This disc separates motor and brush space in a plasma gun and carries the spindle's rear bearing. 500 a year. Datum: the rear housing's seat, z forwards, x and y from the axis.

- Rear housing: 90 outside, 78 bore. Motor housing: 90 outside, 70.05 bore, seat at z 16, M3 threads at radius 42, 67.5° + 90°.
- Bearing 42 x 7 at z 7 to 14, free to slide under a wave spring. Behind the spring a tube carrier's 41.95 spigot reaches z 5.
- M3 threads from the rear: radius 25 and 32 at 45° + 90°, radius 42 at 22.5° + 90°. M4 earth thread at (6, -30).
- Speed sensor on the front at (0, -27.5), seat z 19, M3.
- Leads: 8 mm at (0, 29), 3 mm at (14, -28) and (28, -13).
- Brush caps, 12.5 wide, lie at both ends of the x axis, up to z -0.25.
- A knock loads the bearing with 400 N radially.

Spindle, tube carrier and both housings all take their centre from this disc, so I let one lathe setting do most of the work. It is turned from 6061 bar, with bearing bore and motor spigot in one chucking.

The 42 mm bore has no shoulder. Carrier spigot, wave spring and bearing follow each other in it, so the bearing can slide and the carrier sits in line with it. A knock of 400 N presses the seat with only 400 / (42 x 7) = 1.4 MPa. A short taper at the front eases the bearing in.

The body is 16 mm thick. A 3 mm spigot enters the motor housing and also forms the sensor's seat at z 19. At the rear a thin ring, 2 mm long and 77.9 mm in diameter, centres the other housing; it is cut away over 16 mm on both sides for the brush caps.

Screws to the motor housing are sunk 7 mm deep, clear of the rear seat. Their 7 mm wide seats reach radius 45.5, 0.5 mm beyond the outside, and alone would open it in four slots 3.7 mm wide, with thin, sharp edges of 30°. So both sides of each slot are bevelled at 45°, which widens it to 9.4 mm at the outside and turns each thin edge into two blunt ones of 113° and 129°. The square edges that remain round the slots are broken before anodising. Rear threads are 10 mm deep. Anodising spares seats and threads, so that the earth screw finds bare metal.

The model, in build123d:

```python
"""End shield."""

import math
from build123d import *

WALL = 2  # length of the rear ring
CORNER_R = 0.6
GUN_R, EDGE = 45, 0.4
S_SHIELD = 61
S_MOTOR = 77
TIE_R = 42
TIE_ANGLE = 67.5
REAR_TIE_ANGLE = 22.5
TIE_SEAT = 7
TIE_SUNK = 7
REAR_BORE = 78
SPIGOT = 3
FIT = 0.05
TIE_TAP = 10
BRUSH_NOTCH = 16
PILLAR_R = 32
STATOR_D = 70
BEARING_D = 42
SENSOR_R = 27.5
LEAD_HOLE = 8
LEAD_R = 29
SENSOR_LEAD = (14, -28)
GUN_EARTH = (6, -30)
CUTOUT_LEAD = (28, -13)
CARRIER_SCREW_R = 25
CLEAR = {3: 3.4, 4: 4.5, 5: 5.5}
DOWN = (Align.CENTER, Align.CENTER, Align.MAX)
CUT = Mode.SUBTRACT


def outline(points, plane=Plane.XZ, rounded=()):
    with BuildSketch(plane) as sketch:
        with BuildLine():
            Polyline(*points, close=True)
        make_face()
        for point in rounded:
            fillet(sketch.vertices().sort_by_distance(point)[0], CORNER_R)
    return sketch.sketch


def circle_of(radius, count, start):
    return [(radius * math.cos(a), radius * math.sin(a)) for a in (math.radians(start + 360 * k / count) for k in range(count))]


def drill(points, d, start, end):
    """Holes along z in the piece that is being built."""
    with Locations(*[(x, y, (start + end) / 2) for x, y in points]):
        Cylinder(d / 2, abs(end - start), mode=CUT)


def turned(*points):
    """Revolves a section, given as diameter and z, into the piece that is being built. Its square outside corners are broken."""
    with BuildSketch() as section:
        add(outline([(d / 2, z) for d, z in points], Plane.XY))
        face, square = section.face(), []
        for vertex in section.vertices():
            at = Vector(vertex)
            a, b = (edge.center() - at for edge in section.edges() if edge.distance_to(vertex) < 1e-6)
            if at.X > 0 and abs(a.dot(b)) < 1e-6 and min(a.length, b.length) > EDGE and face.is_inside(at + (a.normalized() + b.normalized()) * FIT):
                square.append(vertex)
        chamfer(square, EDGE)
    revolve(Plane.XZ * section.sketch, Axis.Z)


def stepped(start, *steps):
    """The corners of a row of diameters, each given with its far end."""
    return [(d, z) for (d, end), begin in zip(steps, [start] + [end for _, end in steps]) for z in (begin, end)]


TIES, REAR_TIES = circle_of(TIE_R, 4, TIE_ANGLE), circle_of(TIE_R, 4, REAR_TIE_ANGLE)
PILLARS = circle_of(PILLAR_R, 4, 45)
CARRIER_SCREWS = circle_of(CARRIER_SCREW_R, 4, 45)
GUN_D = 2 * GUN_R

length = S_MOTOR - S_SHIELD
end = length + SPIGOT
with BuildPart() as shield:  # its spigots centre both housings
    turned(*stepped(-WALL, (REAR_BORE - 2 * FIT, 0), (GUN_D, length), (STATOR_D, end)), (BEARING_D + 1, end),
           *stepped(end - 1.5, (BEARING_D, 0), (REAR_BORE - 2 * SPIGOT, -WALL)))
    Box(GUN_D, BRUSH_NOTCH, WALL, align=DOWN, mode=CUT)
    drill(TIES, CLEAR[3], 0, length)
    drill(TIES, TIE_SEAT, -WALL, TIE_SUNK)
    with PolarLocations(GUN_R, 4, TIE_ANGLE):  # bevels the thin edges where these seats break through the outside
        Box(TIE_SEAT, TIE_SEAT, 2 * TIE_SUNK, rotation=(0, 0, 45), mode=CUT)
    drill(REAR_TIES + CARRIER_SCREWS + PILLARS, 3, 0, TIE_TAP)
    drill([GUN_EARTH], 4, 0, TIE_TAP)
    drill([(0, LEAD_R)], LEAD_HOLE, 0, end)
    drill([SENSOR_LEAD, CUTOUT_LEAD], CLEAR[3], 0, end)
    drill([(0, -SENSOR_R)], 3, end - TIE_TAP, end)

result = shield.part
```
